- Last gear of a toy's gearbox. It turns at 13 rpm and moves a slider up and down by 9 mm; 200,000 a year.
- Datum: the gear's axis at the gearbox's seam; distances run forward, in mm.
- Driven by a 12-tooth pinion, module 0.5, 20°, profile shift +0.3, 15 above, with teeth from 2.7 to 10.4. The ratio is 4:1.
- A 2 mm fixed steel pin on the axis ends at 10.9. A free pinion on it ends at 7.6.
- The gearbox's front wall lies from 10.5 to 12, with a 17.0 hole on the axis.
- The slider starts at 12.2 and leaves a 17.3 round free about the axis. It is driven through two level spring wires, 1.5 thick and 7.8 apart, centred at 14.85.
- Nothing else stands in front until 23.
- Load: up to 33 N from the wires. Greased, indoors.

Gear, bearing and crank pin can be one acetal moulding. It has 48 teeth, 2.5 mm wide, with a shift of −0.3 to suit the pinion.

The 9 mm stroke sets the throw at 4.5 mm. The pin is 7.7 mm thick and fills the gap between the wires with less than 0.2 mm of play. Its far side is 4.5 + 3.85 = 8.35 mm from the axis, so a hub of 16.8 mm just encloses it and runs in the wall's hole. The wall thus carries the load close to the wires. They still pull 2.85 mm in front of it, so the steel pin must keep the gear from tipping: at the wheel's back, 4.2 mm behind the wall's front face, it takes 33 × 2.85 / 4.2 = 22 N.

The wires' 33 N make 149 N mm, or 12.4 N at the teeth. With a form factor of 0.3 that is about 33 MPa, roughly half of what acetal bears.

The hub is hollowed from behind to a 1.8 mm floor and the crank pin is cored from its tip, so neither is a thick lump that would sink.

The model, in build123d:

```python
"""Crank gear."""

import math
from functools import cache
from build123d import *

CRANK_THROW = 4.5
DRAFT, BOSS_DRAFT = 1, 0.6
LEAD_IN = 0.4
MODULE, PRESSURE_ANGLE, SHIFT, THINNING = 0.5, 20, 0.3, 0.05
BIG_TEETH = 48
WEB_SUNK = 0.7
FACE = 2.5
RUNNING_BORE = 2.12
CRANK_Y = -7.8
CRANK_HUB_D = 16.8
CRANK_PIN_D = 7.7
CRANK_PIN_Y = -21.7
CASE_Y = 12


def cos(a):
    return math.cos(math.radians(a))


def rod(start, end, d, draft=0):
    start, end = Vector(start), Vector(end)
    length, plane = (end - start).length, Plane(start, z_dir=end - start)
    return Solid.make_cone(d / 2, d / 2 - length * math.tan(math.radians(draft)), length, plane) if draft else Solid.make_cylinder(d / 2, length, plane)


def peg(at, d, y0, y1, draft=BOSS_DRAFT):
    """A round of diameter d at y0 that narrows toward y1; at is (x, z)."""
    return rod((at[0], y0, at[1]), (at[0], y1, at[1]), d, draft)


def pin(at, d, y0, y1, draft=BOSS_DRAFT, lead=LEAD_IN):
    """A peg with a lead-in at its tip."""
    neck = y1 - math.copysign(lead, y1 - y0)
    return peg(at, d, y0, neck, draft) + peg(at, d - 2 * abs(neck - y0) * math.tan(math.radians(draft)), neck, y1, 45)


def post(d, z0, z1, draft=0, x=0, y=0):
    return rod((x, y, z0), (x, y, z1), d, draft)


def teeth(count, shift, gap_up):
    """An involute gear's outline, with a tooth or a gap toward +Y."""
    pitch = MODULE * count / 2
    base, root, tip = pitch * cos(PRESSURE_ANGLE), pitch - MODULE * (1.25 - shift), pitch + MODULE * (shift + (0.9 if shift > 0 else 1))
    involute = lambda r: math.tan(a := math.acos(min(base / r, 1))) - a
    thickness = MODULE * (math.pi / 2 + 2 * shift * math.tan(math.radians(PRESSURE_ANGLE))) - THINNING
    half = lambda r: thickness / (2 * pitch) + involute(pitch) - involute(r)
    low, edges = max(base, root), []
    for k in range(count):
        middle = 2 * math.pi * (k + 0.5 * gap_up) / count
        point = lambda r, way, turn=0: (r * math.sin(middle + turn + way * half(r)), r * math.cos(middle + turn + way * half(r)))
        for way in (-1, 1):
            edges.append(Edge.make_three_point_arc(point(low, way), point((low + tip) / 2, way), point(tip, way)))
            if low > root:
                edges.append(Edge.make_line(point(root, way), point(low, way)))
        edges += [Edge.make_line(point(tip, -1), point(tip, 1)), Edge.make_line(point(root, 1), point(root, -1, 2 * math.pi / count))]
    return Face(Wire(edges))


def wheel(count, hub_d):
    """A wheel on z = 0, with its web thinned between hub and rim."""
    disc = Solid.extrude(teeth(count, -SHIFT, False), (0, 0, FACE))
    return disc - (post(MODULE * count - 4.6, 0, WEB_SUNK, 3) - post(hub_d, -1, 2, -3))


@cache
def make_crank_gear():
    """Its hub runs in the gearbox's front wall and carries the crank pin. Z runs forward from the wheel's back, which lies 7.8 in front of the gearbox's seam."""
    hub, tip = CASE_Y + CRANK_Y, CRANK_Y - CRANK_PIN_Y
    with BuildPart() as gear:
        add(wheel(BIG_TEETH, 5))
        add(post(CRANK_HUB_D, FACE, hub))
        add(post(CRANK_HUB_D - 3, 0, 2.4, 2) - post(5, -1, 3, -3), mode=Mode.SUBTRACT)
        add(pin((0, -CRANK_THROW), CRANK_PIN_D, hub, tip).rotate(Axis.X, 90))
        add([post(RUNNING_BORE, -1, hub - 1), post(CRANK_PIN_D - 3, tip + 1, hub, DRAFT, y=CRANK_THROW)], mode=Mode.SUBTRACT)
    return gear.part


result = make_crank_gear()
```
